Keep walls away from one propeller of a 120 g toy quadcopter. On the rotor's axis stands a round housing, 23.4 mm across, on a flat ledge that reaches 16.3 mm outboard and 13 mm to each side; take the ledge as z = 0. A 1.4 mm screw can be driven down into the ledge 13.9 mm outboard of the axis. The propeller is 135 mm across, and its blades pass 12 mm above the ledge at the tips and 6 mm near the hub. Arms point diagonally outward, and nothing may reach more than 98 mm from the axis along the craft's length or width. A flat wall from any outward side must touch this part before a blade, and 1.2 N upward on its outer edge must not push it into the blades. The user replaces it at home. Yearly need: 400,000.

Only the outward side can meet a wall, so I use an open bow and no ring. A 2.7 mm rod runs 75 to 82 mm from the axis, and both ends turn up by about 11 mm beside the blades.

Two spokes carry it, 27 degrees each side of the arm. They pass 7.7 mm below the blade tips. They taper from 5 x 3.2 mm at the root, where bending is greatest, to 4.4 x 1.7 mm, and widen again into the rail. Under 1.2 N I estimate a lift of 3.9 mm, which is still to be tested.

The collar wraps less than half of the housing, so it seats against the round wall and one screw holds it. That screw's head is sunk 1.1 mm. Left whole, the spokes' roots would stand up to 0.13 mm below the collar's underside beside the housing and keep it off the ledge, so they are cut flush at z = 0.

Polypropylene is light and springs back after a knock. The mould parts along the rail's centre line, which follows the turned-up ends and needs no slides. It remains a fender: a hard level push can buckle it.

The part in FreeCAD (millimetres):

```python
"""Guard."""

import math
import FreeCAD as App
import Part
from FreeCAD import Vector

SPLIT = 44  # the ledge lies at SPLIT + WALL in the craft, where GUARD_Z is measured too
WALL = 1.0
DRAFT = 1  # degrees, on the collar's bore
SCREW_HEAD = 2.7
CLEAR = 1.6
POD_OUT = 16.3
POD_HALF = 13
DRUM = 11.7
GUARD_SCREW_U = 13.9
ROD, GUARD_Z, GUARD_RISE = 2.7, 45.4, 0.05
RAIL = [(81.5, 0), (79.2, 10), (73.8, 21), (67, 34), (62.6, 43.5)]  # u, v
RAIL_BEND, RAIL_END, RAIL_LIFT = (60.8, 48.2), (55.8, 58.3), 11.6
SPOKE_W, SPOKE_T, COLLAR_H, COLLAR_END = (5, 4.4), (3.2, 1.7), 3.1, 2  # the spokes taper from the collar to the rail
SPOKE_LIFT, SPOKE_FLARE = 0.55, (0.95, 1.6)  # the root lies above the rail's plane; from this part of its length on, a spoke widens so much into the rail
SIDES = (1, -1)


def post(d, z0, z1, draft=DRAFT):
    """A round boss or core pin, d across at z1, that grows toward z0 by its draft."""
    height = abs(z1 - z0)
    return Part.makeCone(d / 2 + height * math.tan(math.radians(draft)), d / 2, height, Vector(0, 0, z0), Vector(0, 0, z1 - z0))


def on_guard(u, v, lift=0):
    """A point of the guard's plane; z = 0 is the collar's underside."""
    return Vector(u, v, GUARD_Z - SPLIT - WALL + GUARD_RISE * u + lift)


def flip(p):
    return Vector(p.x, -p.y, p.z)


def bezier(*poles):
    curve = Part.BezierCurve()
    curve.setPoles(list(poles))
    return curve.toShape()


def guard_rail():
    """The rail's centre line."""
    side = [on_guard(*p) for p in RAIL]
    bend, end = on_guard(*RAIL_BEND), on_guard(*RAIL_END, RAIL_LIFT)
    way = (bend - side[-1]).normalize()
    knee = bend + (end - bend).normalize() * 5
    bow = Part.BSplineCurve()
    bow.interpolate(Points=[flip(p) for p in side[:0:-1]] + side, InitialTangent=flip(way) * -1, FinalTangent=way)
    return Part.Wire([
        Part.LineSegment(flip(end), flip(knee)).toShape(),
        bezier(flip(knee), flip(bend), flip(side[-1])),
        bow.toShape(),
        bezier(side[-1], bend, knee),
        Part.LineSegment(knee, end).toShape(),
    ])


def rounded_rectangle(width, height, r):
    """A wire in XY, centred on the origin."""
    x, y = width / 2, height / 2
    k = r * (1 - math.sqrt(0.5))
    return Part.Wire([edge.toShape() for edge in (
        Part.LineSegment(Vector(r - x, -y), Vector(x - r, -y)),
        Part.Arc(Vector(x - r, -y), Vector(x - k, k - y), Vector(x, r - y)),
        Part.LineSegment(Vector(x, r - y), Vector(x, y - r)),
        Part.Arc(Vector(x, y - r), Vector(x - k, y - k), Vector(x - r, y)),
        Part.LineSegment(Vector(x - r, y), Vector(r - x, y)),
        Part.Arc(Vector(r - x, y), Vector(k - x, y - k), Vector(-x, y - r)),
        Part.LineSegment(Vector(-x, y - r), Vector(-x, r - y)),
        Part.Arc(Vector(-x, r - y), Vector(k - x, k - y), Vector(r - x, -y)),
    )])


def make_spoke(way):
    u, v = RAIL[3]
    root, tip = on_guard(u / 7, way * v / 7, SPOKE_LIFT), on_guard(u, way * v)
    z_dir = (tip - root).normalize()
    x_dir = Vector(0, 0, 1).cross(z_dir).normalize()
    turn = App.Rotation(x_dir, z_dir.cross(x_dir), z_dir, "ZXY")
    size = lambda ends, part: ends[0] + (ends[1] - ends[0]) * part
    sections = []
    for part, flare in ((0, 0), (SPOKE_FLARE[0], 0), (1, SPOKE_FLARE[1])):
        section = rounded_rectangle(size(SPOKE_W, part) + flare, size(SPOKE_T, part), 0.7)
        section.Placement = App.Placement(root + (tip - root) * part, turn)
        sections.append(section)
    return Part.makeLoft(sections, True, True)


def make_guard():
    """A springy fender that is changed with one screw. The craft's weight on its bow lifts a spoke 3.9 toward the blade tips, which run 7.7 above."""
    path = guard_rail()
    end, knee = flip(on_guard(*RAIL_END, RAIL_LIFT)), flip(on_guard(*RAIL_BEND))
    profile = Part.Wire([Part.Circle(end, knee - end, ROD / 2).toShape()])
    rail = path.makePipeShell([profile], True, False)
    rail = rail.makeFillet(0.7, [edge for face in rail.Faces if isinstance(face.Surface, Part.Plane) for edge in face.Edges])

    # the collar starts 1 below its underside and is cut flush together with the spokes
    oval = Part.Face(Part.Wire([Part.Ellipse(Vector(0, 0, -1), POD_OUT, POD_HALF + 0.1).toShape()]))
    oval = oval.common(Part.makePlane(20, 40, Vector(COLLAR_END, -20, -1)))
    collar = oval.Faces[0].extrude(Vector(0, 0, COLLAR_H + 1))

    guard = collar.multiFuse([make_spoke(way) for way in SIDES] + [rail])
    guard = guard.cut(Part.makeBox(40, 40, 1, Vector(-20, -20, -1)))  # cuts the spokes' roots flush, so that the collar lies flat
    # turned so that the bore's seam lies on the open side of the collar
    guard = guard.cut(post(2 * DRUM + 0.05, -1, COLLAR_H + 1).rotated(Vector(0, 0, 0), Vector(0, 0, 1), 180))
    guard = guard.cut(Part.makeCylinder(CLEAR / 2, COLLAR_H + 1, Vector(GUARD_SCREW_U, 0, -1)))
    guard = guard.cut(Part.makeCylinder(SCREW_HEAD / 2 + 0.1, 1.1 + 1, Vector(GUARD_SCREW_U, 0, COLLAR_H - 1.1)))
    return guard


result = make_guard()
Part.show(result)
```
